A driverless sweeper has one stereo camera at each end, mounted on the outside of a plastic cover. This part houses the camera and protects it from knocks.

Datum: the middle of the bezel's seat on the cover.
- Camera: a block 98 × 40 × 14 mm, its back level with the seat. Two lenses, 16 mm across and 64 mm apart, stand 2 mm proud of its front. Its cable plugs in at the middle of its back, through a 12 mm hole in the cover.
- Cover: 3 mm thick, nearly flat, with two 4 mm holes 116 mm apart for 3.5 × 13 mm tapping screws from behind.
- It may stand out by 25 mm at most and must have no sharp edges, as people walk past.
- The lenses need a free view of at least 70° to each side.
- Sun and rain.
- 200 a year.

At 200 a year a mould is hard to justify, and the part has a pocket, windows and blind holes. Sintered PA12 gives all of them in one piece without tools, and it is tough enough to take tapping screws.

The body is 140 × 60 mm with 24 mm corners, and its front edge is rounded to 5 mm. A pocket of 98.6 × 40.6 mm holds the camera with 0.3 mm of play all round. At 18 mm deep, the front wall is 4 mm thick and stands 2 mm ahead of the lenses, so a flat knock misses the glass.

Each window is 28 × 32 mm. Its side edge lies 14 mm off the lens's axis and only 2 mm ahead, which leaves about 80° free from the lens's middle. From the lens's near rim, 6 mm from that edge, it is about 74° past the rounded rim, just over the 70° needed.

The windows' front rims are rounded to 1 mm. They lie on the foremost face, where a passing hand can catch on a square edge.

The screws go into 2.8 mm blind holes, 13 mm deep. They reach 10 mm in and never show at the front.

CAD program (build123d, mm):

```python
"""Camera bezel."""

from build123d import *

SIDES = (-1, 1)
BASE = (Align.CENTER, Align.CENTER, Align.MIN)
BEZEL, BEZEL_SCREW, CAMERA = (140, 60, 18), 116, (98, 40, 14)


def pair(pitch):
    return [(side * pitch / 2, 0) for side in SIDES]


length, height, depth = BEZEL
with BuildPart() as bezel:
    with BuildSketch():
        RectangleRounded(length, height, 24)
    extrude(amount=depth)
    fillet(bezel.faces().sort_by(Axis.Z)[-1].edges(), 5)
    Box(CAMERA[0] + 0.6, CAMERA[1] + 0.6, CAMERA[2], align=BASE, mode=Mode.SUBTRACT)
    with BuildSketch():
        with Locations(*pair(64)):
            RectangleRounded(28, 32, 3)
    extrude(amount=depth, mode=Mode.SUBTRACT)
    fillet([e for rim in bezel.faces().sort_by(Axis.Z)[-1].inner_wires() for e in rim.edges()], 1)  # a passing hand can touch the windows' rims
    with Locations(*pair(BEZEL_SCREW)):
        Cylinder(1.4, 13, align=BASE, mode=Mode.SUBTRACT)

result = bezel.part
```
